Cables pass down through a robot's hollow shoulder drive, and this piece keeps them off the spinning rotor. It hangs from an aluminium arm casting, in a 20 H7 bore through a web 8 mm thick, and turns with the arm. Measured down from the web's top, a 19 mm lip seal runs on it at 10 to 14 mm, the rotor has a 21 mm bore below, and the last part to pass, a bracket with a 21 mm hole, ends at 135.5 mm. Cable bushes for a 17 mm bore go into both ends. The rotor turns at up to 3,750 rpm against it in grease, and the casting can reach 70 °C; 100 are needed a year.

The seal rubs at π × 0.019 × 3,750/60 = 3.7 m/s, which would wear a groove in soft steel. The tube is therefore 42CrMo4, turned, hardened and ground to Ra 0.4 on the track.

Seal and bushes fix 19 mm outside and 17 mm inside, a 1 mm wall. That leaves 1 mm all round to the rotor, so the tube has to run true. Seat and track are ground in one holding, within 0.02 mm.

The seat is 20.055 h6, which is 0.021 to 0.055 mm tight in the bore. Warmed by 50 K, the aluminium opens about 0.01 mm more than the steel, so even the loosest pair still holds. A 24 mm head, 1.5 mm thick, stops on the web and sets the depth. The tail stands 1.5 mm past the bracket, so that its bush turns clear.

CAD program (CadQuery, mm):

```python
"""Shoulder guard tube. z = 0 is the shoulder that stops on the inner arm. It is hardened, and its seat and seal track are ground in one holding."""

import cadquery as cq

LEAD_IN = 0.5
SHEET = 1.5
SHOULDER_WEB = 10
SPIGOT_H = 2
STATOR_Z = 21
CAP_H = 9
ENCODER = (58, 12)
END_TURNS = (20, 27, 5)
WINDING_GAP = 3
GUARD = (19, 1)
GUARD_SEAT, GUARD_HEAD, GUARD_OUT = 20, (24, 1.5), 1.5  # the tail stands out of the bracket, so that its bush turns clear
GUARD_PRESS = 0.055
J1_H, J1_STACK = 34, 40
J1_END = STATOR_Z + J1_STACK + END_TURNS[2] + WINDING_GAP + SPIGOT_H
J1_TAIL = J1_END + CAP_H + ENCODER[1]
HEAD_CHAMFER = 0.3

web = SHOULDER_WEB - SPIGOT_H
guard_length = web + J1_H + J1_TAIL + SHEET + GUARD_OUT

r, bore, seat, (head, thick), tail = GUARD[0] / 2, GUARD[0] / 2 - GUARD[1], (GUARD_SEAT + GUARD_PRESS) / 2, GUARD_HEAD, -guard_length
tube = (
    cq.Workplane("XZ")
    .polyline([
        (bore, tail),
        (r - LEAD_IN, tail),
        (r, tail + LEAD_IN),
        (r, -web),
        (seat, LEAD_IN - web),
        (seat, 0),
        (head / 2, 0),
        (head / 2, thick - HEAD_CHAMFER),
        (head / 2 - HEAD_CHAMFER, thick),
        (bore, thick),
    ])
    .close()
    .revolve(360, (0, 0, 0), (0, 1, 0))
)

result = tube
```
